We need 100,000 a year of the cover that closes a servo's gear room and hangs the servo in its tray. Origin: middle of the seam, where the case below measures 31.6 x 18 mm.

- Tray face at z 2.2, opening 33 x 19.4; fixings on 39 x 9.2 with grommets of 4.4 mm neck, 32 N each.
- Gear pins: 1.2 mm at x -2.1, 1.0 mm at x -8.75, tops at z 9.4. Gears reach z 7.5, with gate scars 2.1 across and 0.5 high. Wheels: 11 mm at x -2.1 up to z 7.3, 13.8 mm at x 6.4 up to z 4.3. The second gear's pinion: 3.7 mm at x -8.75 up to z 7.5.
- Output at x 6.4: 4.94 mm shaft through the roof, in a ribbed bush 8.2 x 2 from z 7.6, 95 N. Its lug, 3 wide, 4.1 to 5.55 out, z 4.3 to 6.5, points to +x at neutral and must stop at 90 degrees each way with 52 N.
- 1.6 mm screws at ±13.4, ±6.7: from above at -x, with 3 mm heads seated at z 6.4; from below at +x, ending at z 5.1.
- The arm turns at z 11.1.
- Lips of the case locate the cover: they rise to z 1, 1.1 mm in from the case's edge.
- A label of 8 x 11.4 x 0.1 mm lies in the top at x -5.3.

Tray, bearing and pins all need one stiff piece, so flanges, bush seat and pin sockets are moulded together in glass-filled nylon. A straight-pull mould parts under the flanges. Walls are 1 mm and the roof is 1.1 mm.

The flanges are 2 mm thick: 32 N at 3.7 mm from the wall, on half the 18 mm width, gives about 20 MPa. Their holes open to the ends through 2.7 mm mouths, so that grommets slide in.

The roof is high only where gears, pins or bush need it: a housing over the pins runs into a round platform over the output. The bush presses into a seat of 8.11 mm. Two ribs run from that seat to the wall, with their faces 1.5 mm behind the output's axis, where the 3 mm lug lies flat against them at 90 degrees. Each pin socket starts behind a pocket in which the gate scar turns freely.

The model, in build123d:

```python
"""Top cover. Its z counts from the base of the servo's case: the brief's origin, the middle of the seam, is at z 22.6 here."""

from collections import namedtuple
from math import radians, tan
from build123d import *

LENGTH, WIDTH, CORNER_R, EDGE_R = 32, 18.4, 0.8, 0.4  # of the case at its lower seam, 20 mm under this cover's
DRAFT = 0.6
WALL = 1
ROOF = 1.1
SLIP = 0.1  # play a side where one moulding locates another
Z_LOWER_SEAM, Z_SHOULDER, Z_LEDGE, Z_TOP = 2.6, 29, 30.2, 33
Z_UPPER_SEAM = 22.6
TOP_INSET = (Z_UPPER_SEAM - Z_LOWER_SEAM) * tan(radians(DRAFT))
COVE, FLANGE_COVE = 0.5, 0.3
LEAD_IN = 0.3
FLOOR_R = 0.3
LEDGE_X = (-11.2, 3.5)
PLATFORM_R, PLATFORM_DRAFT, HOUSING_BLEND = 8.8, 1.5, 2.5
HOUSING_FOOT_X, HOUSING_TOP_X, HOUSING_FOOT_W, HOUSING_TOP_W = -12.6, -10.5, 14.6, 13.6
PAD_X, PAD_W, PAD_H = 14.7, 15.8, 0.6  # roof over the two screws that enter from below
LABEL_X = -5.3
LABEL_L = 8
LABEL_W = 11.4
LABEL_T = 0.1
FLANGE_SPAN, FLANGE_T, FLANGE_R, Z_FLANGE = 43.6, 2, 1.8, 24.8
MOUNT_PITCH, MOUNT_D, MOUNT_MOUTH = (39, 9.2), 4.4, 2.7
SCREW_X = 13.4
SCREW_Y = 6.7
SCREW_RELIEF_R, NOTCH_H = 1.8, 1.7
LOWER_SCREW_L = 26
SCREW_PILOT = 1.3
SCREW_CLEAR = 1.8
COLUMN_R = 1.9
Stage = namedtuple("Stage", "module pinion wheel thicken backlash")
STAGES = [Stage(0.3, 8, 35, 0, 0.04), Stage(0.35, 8, 30, 0.02, 0.04), Stage(0.35, 8, 30, 0.02, 0.04), Stage(0.5, 8, 26, 0, 0.03)]
SHIFT = 0.3
PINION_ADDENDUM = 0.95
WHEEL_ADDENDUM = 1.05
CENTRES = [s.module * (s.pinion + s.wheel) / 2 for s in STAGES]
X_OUTPUT = 6.4
X_CENTRE = X_OUTPUT - CENTRES[3]
X_END = X_CENTRE - CENTRES[1]
Z_PINION_2 = (26.8, 30.1)
Z_WHEEL_4 = (22.65, 26.9)
Z_GEAR_TOP = Z_PINION_2[1]
GREASE, END_PLAY = 0.05, 0.15  # under each gear, and over it
GATE_D, GATE_SCAR = 2.1, 0.5  # ring gate on top of each compound gear, inside the pinions' roots; the most that a gate leaves standing
CENTRE_PIN_D, END_PIN_D = 1.2, 1
PIN_PLAY = 0.01
PIN_BOSS_R, COVER_BOSS_R, Z_PIN_BOSS = 1.5, 1.7, Z_GEAR_TOP + SLIP + END_PLAY
Z_PIN_TOP = 32
BUSH_BORE = 5
BUSH_L = 2
Z_BUSH = 30.2
BUSH_RIB_D = 8.2
BUSH_PRESS = 0.09
LUG_W = 3
LUG_H = 2.2
STOP_T = 1.7
STOP_Y = (4.05, 8.1)
UPPER_SCREWS = [(-SCREW_X, side * SCREW_Y) for side in (-1, 1)]
LOWER_SCREWS = [(SCREW_X, side * SCREW_Y) for side in (-1, 1)]


def level(z):
    return Plane.XY.offset(z)


def edges_at(part, z):
    return part.edges().filter_by(lambda e: abs(e.bounding_box().min.Z - z) < 1e-3 and abs(e.bounding_box().max.Z - z) < 1e-3)


def outline(z, inset=0):
    """The case's plan, drawn in by inset."""
    with BuildSketch() as plan:
        RectangleRounded(LENGTH - 2 * inset, WIDTH - 2 * inset, max(CORNER_R - inset, 0.5))
    return plan.sketch.moved(Location((0, 0, z)))


def columns(grow=0, at=UPPER_SCREWS + LOWER_SCREWS):
    """Plan of the corner blocks round the case screws."""
    with BuildSketch() as plan:
        with Locations([(x + 2 * x / abs(x), y + 2 * y / abs(y)) for x, y in at]):
            RectangleRounded(4 + 2 * (COLUMN_R + grow), 4 + 2 * (COLUMN_R + grow), COLUMN_R + grow)
    return plan.sketch


def room(z, inset):
    """Plan of the room between the walls and the corner blocks."""
    with BuildSketch() as plan:
        add(outline(0, inset))
        add(columns(), mode=Mode.SUBTRACT)
    return plan.sketch.moved(Location((0, 0, z)))


def tip_radius(stage, wheel):
    s = STAGES[stage]
    return s.module * (s.wheel / 2 + WHEEL_ADDENDUM - SHIFT if wheel else s.pinion / 2 + PINION_ADDENDUM + SHIFT)


def post(r, z0, z1, draft=1):
    """A round boss or core of radius r at z0 that narrows toward z1."""
    small = r - abs(z1 - z0) * tan(radians(draft))
    low, high = (r, small) if z1 > z0 else (small, r)
    return Solid.make_cone(low, high, abs(z1 - z0), level(min(z0, z1)))


def drafted(plan, amount, draft=DRAFT, radius=FLOOR_R):
    """A level plan drawn up or down by amount, its walls leaning in by the draft and its far edges rounded."""
    bodies = []
    for face in plan.faces():
        prism = Solid.extrude(face, (0, 0, amount))
        walls = [f for f in prism.faces() if abs(f.normal_at().Z) < 0.01]
        prism = prism.draft(walls, Plane(face.center(), z_dir=(0, 0, amount)), draft)
        bodies.append(prism.fillet(radius, edges_at(prism, face.center().Z + amount)))
    return bodies


def socket(d, z0, z1, lead=LEAD_IN):
    """A straight hole from its mouth at z0 to z1, with a lead-in."""
    way = 1 if z1 > z0 else -1
    with BuildPart() as hole:
        with BuildSketch(Plane.XZ):
            Polygon((0, z0), (d / 2 + lead * 0.6, z0), (d / 2, z0 + way * lead), (d / 2, z1), (0, z1), align=None)
        revolve(axis=Axis.Z)
    return hole.part


def pocketed_socket(d, z0, z_floor, z1):
    """A pin's hole from z0 up to z1, behind a pocket in which the gate scar of the gear below turns freely"""
    with BuildPart() as hole:
        add(post(GATE_D / 2 + SLIP, z0, z_floor))
        add(socket(d, z_floor, z1))
    return hole.part


def coved(half, z, cove):
    """Lengthwise section of a wall, half long to each side, that runs out at height z in a cove; a negative cove hangs under z."""
    with BuildSketch(Plane.XZ) as section:
        with BuildLine():
            for side in (-1, 1):
                SagittaArc((side * (half + abs(cove)), z), (side * (half - 0.1), z + 1.2 * cove), side * 0.2 * cove)
            Line((-half - abs(cove), z), (half + abs(cove), z))
            Line((0.1 - half, z + 1.2 * cove), (half - 0.1, z + 1.2 * cove))
        make_face()
    return section.sketch


def ledge_cove():
    """The cove at the housing's foot, which follows its side round the blend and onto the platform."""
    half = (HOUSING_FOOT_W + (HOUSING_TOP_W - HOUSING_FOOT_W) * (Z_LEDGE - Z_SHOULDER) / (Z_TOP - Z_SHOULDER)) / 2
    x0, x1 = LEDGE_X[0] + 0.2, LEDGE_X[1] - 0.9
    with BuildSketch() as plan:
        with Locations(((x0 + X_OUTPUT) / 2, 0)):
            Rectangle(X_OUTPUT - x0, 2 * half)
        with Locations((X_OUTPUT, 0)):
            Circle(PLATFORM_R - (Z_LEDGE - Z_SHOULDER + 2 * EDGE_R) * tan(radians(PLATFORM_DRAFT)))
        fillet(plan.vertices().filter_by_position(Axis.X, 0, X_OUTPUT - 2), HOUSING_BLEND)
        with Locations((x1, 0)):
            Rectangle(LENGTH, WIDTH, align=(Align.MIN, Align.CENTER), mode=Mode.SUBTRACT)
    path = Wire(plan.edges().filter_by(lambda e: e.center().Y > half - 0.1)).moved(Location((0, 0, Z_LEDGE)))
    with BuildPart() as cove:
        with BuildSketch(Plane.YZ.offset(x0)):
            with BuildLine():
                foot, crest = (half + COVE, Z_LEDGE), (half - 0.15, Z_LEDGE + 1.2 * COVE)
                SagittaArc(foot, crest, 0.2 * COVE)
                Polyline(crest, (crest[0], Z_LEDGE - 0.3), (foot[0], Z_LEDGE - 0.3), foot)
            make_face()
        sweep(path=path)
        mirror(about=Plane.XZ)
    return cove.part


def gear_housing(inset, z0, z1, corner):
    """The raised housing and the round platform as one body, drawn in by inset."""
    def plan_at(z):
        share = (z - Z_SHOULDER) / (Z_TOP - Z_SHOULDER)
        x = HOUSING_FOOT_X + (HOUSING_TOP_X - HOUSING_FOOT_X) * share + inset * 1.1
        return x, HOUSING_FOOT_W + (HOUSING_TOP_W - HOUSING_FOOT_W) * share - 2 * inset

    with BuildPart() as housing:
        for z in (z0, z1):
            x, w = plan_at(z)
            with BuildSketch(level(z)):
                with Locations(((x + X_OUTPUT) / 2, 0)):
                    RectangleRounded(X_OUTPUT - x, w, corner)
        loft(ruled=True)
        with Locations((X_OUTPUT, 0)):
            add(post(PLATFORM_R - inset, z0, z1, PLATFORM_DRAFT))
        if not inset:  # the sides sweep into the platform
            fillet(housing.edges().filter_by(lambda e: e.bounding_box().size.Z > 1 and 0 < e.center().X < X_OUTPUT - 2), HOUSING_BLEND)
        fillet(edges_at(housing, z1), EDGE_R)
    return housing.part


def stop_posts(ceiling):
    """Two ribs from the bush seat to the wall, which the output gear's lug meets"""
    z_post = Z_WHEEL_4[1] + END_PLAY + SLIP
    with BuildPart() as posts:
        with BuildSketch(level(ceiling)):
            with Locations([(X_OUTPUT - (LUG_W + STOP_T) / 2, side * sum(STOP_Y) / 2) for side in (-1, 1)]):
                Rectangle(STOP_T + 2 * (ceiling - Z_WHEEL_4[1] - LUG_H) * tan(radians(DRAFT)), STOP_Y[1] - STOP_Y[0])
        extrude(amount=z_post - ceiling, taper=DRAFT)
        with BuildSketch(level(Z_SHOULDER - ROOF / 2)):  # over the shoulder they end inside the platform's wall
            with Locations((X_OUTPUT, 0)):
                Circle(2 * PLATFORM_R)
                Circle(PLATFORM_R - ROOF / 2, mode=Mode.SUBTRACT)
        extrude(amount=Z_TOP, mode=Mode.SUBTRACT)
    return posts.part


ceiling = Z_TOP - ROOF
with BuildPart() as cover:
    extrude(outline(Z_FLANGE, TOP_INSET), Z_LEDGE - Z_FLANGE, taper=DRAFT)
    with BuildSketch(Plane.XZ):  # the shoulders at both ends of the ledge
        for x, way in zip(LEDGE_X, (-1, 1)):
            Polygon((x, Z_SHOULDER), (x + way * LENGTH, Z_SHOULDER), (x + way * LENGTH, Z_TOP), (x - way * 0.3, Z_TOP), align=None)
    extrude(amount=WIDTH, both=True, mode=Mode.SUBTRACT)
    across = cover.edges().filter_by(Axis.Y).filter_by_position(Axis.X, LEDGE_X[0] - 1, LEDGE_X[1] + 1)
    fillet([e for z in (Z_SHOULDER, Z_LEDGE) for e in edges_at(cover, z) if e not in across], EDGE_R)
    extrude(outline(Z_UPPER_SEAM, TOP_INSET), Z_FLANGE - Z_UPPER_SEAM)

    with BuildSketch(level(Z_FLANGE)):  # flanges
        RectangleRounded(FLANGE_SPAN, WIDTH - 2 * TOP_INSET, FLANGE_R)
    extrude(amount=FLANGE_T, taper=DRAFT)
    for z, cove in ((Z_FLANGE + FLANGE_T, COVE), (Z_FLANGE, -FLANGE_COVE)):
        extrude(coved(LENGTH / 2 - TOP_INSET - 0.03, z, cove), WIDTH / 2 - TOP_INSET - CORNER_R, both=True)
    with BuildSketch(level(Z_FLANGE)):
        with GridLocations(*MOUNT_PITCH, 2, 2):
            Circle(MOUNT_D / 2)
        with GridLocations(FLANGE_SPAN, MOUNT_PITCH[1], 2, 2):
            Rectangle(MOUNT_D, MOUNT_MOUTH)
    extrude(amount=FLANGE_T, mode=Mode.SUBTRACT)

    with BuildSketch(level(Z_SHOULDER)):  # pad over the screws from below
        with Locations(((PAD_X + X_OUTPUT) / 2, 0)):
            RectangleRounded(PAD_X - X_OUTPUT, PAD_W, 0.5)
    extrude(amount=PAD_H, taper=10)
    add(gear_housing(0, Z_SHOULDER - 2 * EDGE_R, Z_TOP, CORNER_R))
    fillet(edges_at(cover, Z_SHOULDER).filter_by(lambda e: (e.center() - (HOUSING_FOOT_X, 0, Z_SHOULDER)).length < 0.1), 2 * COVE)
    add(ledge_cove())
    with Locations(UPPER_SCREWS):  # room for the screw heads
        add(post(SCREW_RELIEF_R + 0.2, Z_TOP, Z_SHOULDER, 3), mode=Mode.SUBTRACT)
    with BuildSketch(level(Z_TOP)):  # label recess
        with Locations((LABEL_X, 0)):
            RectangleRounded(LABEL_L + 0.3, LABEL_W + 0.3, 0.5)
    extrude(amount=-LABEL_T, mode=Mode.SUBTRACT)

    # Gear room
    add(drafted(room(Z_UPPER_SEAM, TOP_INSET + WALL), Z_SHOULDER - ROOF - Z_UPPER_SEAM), mode=Mode.SUBTRACT)
    z_room = Z_SHOULDER - ROOF - 2 * FLOOR_R
    with BuildSketch(level(z_room)):
        with Locations((sum(LEDGE_X) / 2, 0)):
            RectangleRounded(LEDGE_X[1] - LEDGE_X[0] - 2 * WALL, WIDTH - 2 * (TOP_INSET + WALL + 0.2), 1)
    extrude(amount=Z_LEDGE - ROOF - z_room, taper=1, mode=Mode.SUBTRACT)
    add(gear_housing(ROOF + 0.1, z_room, ceiling, 3), mode=Mode.SUBTRACT)
    with Locations((X_END, 0)):  # the sloping wall clears the second gear's pinion
        add(post(tip_radius(2, False) + 0.25, z_room, Z_PIN_BOSS), mode=Mode.SUBTRACT)

    # Bush seat, stop posts and pin sockets
    with Locations((X_OUTPUT, 0)):
        add(post(BUSH_RIB_D / 2 + WALL, ceiling, Z_BUSH))
    add(stop_posts(ceiling))
    with Locations((X_OUTPUT, 0)):
        add(socket(BUSH_RIB_D - BUSH_PRESS, Z_BUSH, Z_BUSH + BUSH_L), mode=Mode.SUBTRACT)
        add(socket(BUSH_BORE + 0.6, Z_BUSH + BUSH_L, Z_TOP, 0.1), mode=Mode.SUBTRACT)
    with BuildSketch(level(ceiling)):  # the end pin's boss is tied to the sloping wall
        with Locations((X_END - 1.1, 0)):
            Rectangle(2.2, 2 * PIN_BOSS_R - 0.4)
    extrude(amount=Z_PIN_BOSS - ceiling, taper=1)
    for x, d in ((X_CENTRE, CENTRE_PIN_D), (X_END, END_PIN_D)):
        with Locations((x, 0)):
            add(post(COVER_BOSS_R, ceiling + 0.1, Z_PIN_BOSS))
            add(pocketed_socket(d + PIN_PLAY, Z_PIN_BOSS, Z_GEAR_TOP + GATE_SCAR + GREASE, Z_PIN_TOP + SLIP), mode=Mode.SUBTRACT)

    with Locations(UPPER_SCREWS):
        add(post(SCREW_CLEAR / 2 + 0.07, Z_UPPER_SEAM, Z_SHOULDER, DRAFT), mode=Mode.SUBTRACT)
    with Locations(LOWER_SCREWS):
        add(socket(SCREW_PILOT, Z_UPPER_SEAM, NOTCH_H + LOWER_SCREW_L + 0.6), mode=Mode.SUBTRACT)

result = cover.part
```
